Nine M10 x 45 cap screws hold a robot's cast-aluminium arm to the output of its elbow reducer. Their heads would sink into the casting, so something must spread their load. 400 sets a year are needed.

- Screws: radius 52 mm about the joint's axis, at 60°, 180° and 300° and 22° either side of each. Heads Ø16, preload about 30 kN each.
- Arm: floor 20 mm thick, yield 165 MPa. The machined seat lies between Ø78 and Ø126; the middle stands 3 mm higher and holds a grease plug that must stay accessible.
- Reducer: threads 22 mm deep.
- The joint carries up to 1,030 N m, reversing.
- In the arm's open end, exposed to workshop air and dust.

A bare M10 head bears on about 106 mm², so 30 kN presses with 283 MPa, well over the arm's 165. One ring under all nine heads shares the load better than separate washers, because the screws of each group stand only 20 mm apart.

The ring is 124 mm outside and 80 mm inside, which clears both edges of the seat by 1 mm. Each screw then has about 20 x 22 mm of ring less its hole, 345 mm², and the pressure falls to 87 MPa. The open middle leaves the grease plug free.

At 5 mm thick it spreads the load beyond each head and still leaves 20 mm of screw in the reducer's 22 mm threads. C45 takes the pressure under the heads. The piece is flat, so it is laser cut complete with its nine 11 mm holes. Its rims are painted against rust. The upper face lies open between the heads, so it is painted too, but only once the screws are tight: paint under the heads would creep and cost preload.

The model, in FreeCAD:

```python
"""J3 load ring."""

import math
import FreeCAD as App
import Part
from FreeCAD import Vector

CLEAR = {3: 3.4, 4: 4.5, 5: 5.5, 6: 6.6, 8: 9, 10: 11, 12: 13.5}


def polar(radius, angle):
    return radius * math.cos(math.radians(angle)), radius * math.sin(math.radians(angle))


class Cycloid:
    """Two-stage cycloidal reducer: output face at z = 0, input side toward +z."""

    def __init__(self, out_radius, out_angles, out_screw):
        self.out_radius = out_radius
        self.out_angles = out_angles
        self.out_screw = out_screw

    @property
    def out_bolts(self):
        return [polar(self.out_radius, group + a) for group in (60, 180, 300) for a in self.out_angles]


RV_40 = Cycloid(out_radius=52, out_angles=(-22, 0, 22), out_screw=10)
LOAD_RING = 5


def load_ring_size(rv):
    return 2 * rv.out_radius - 2 * rv.out_screw - 4, 2 * rv.out_radius + 2 * rv.out_screw


def load_ring(rv):
    bore, d = load_ring_size(rv)
    openings = [Part.makeCylinder(CLEAR[rv.out_screw] / 2, LOAD_RING, Vector(x, y, 0)) for x, y in rv.out_bolts]
    openings.append(Part.makeCylinder(bore / 2, LOAD_RING))
    return Part.makeCylinder(d / 2, LOAD_RING).cut(openings)


result = load_ring(RV_40)
Part.show(result)
```
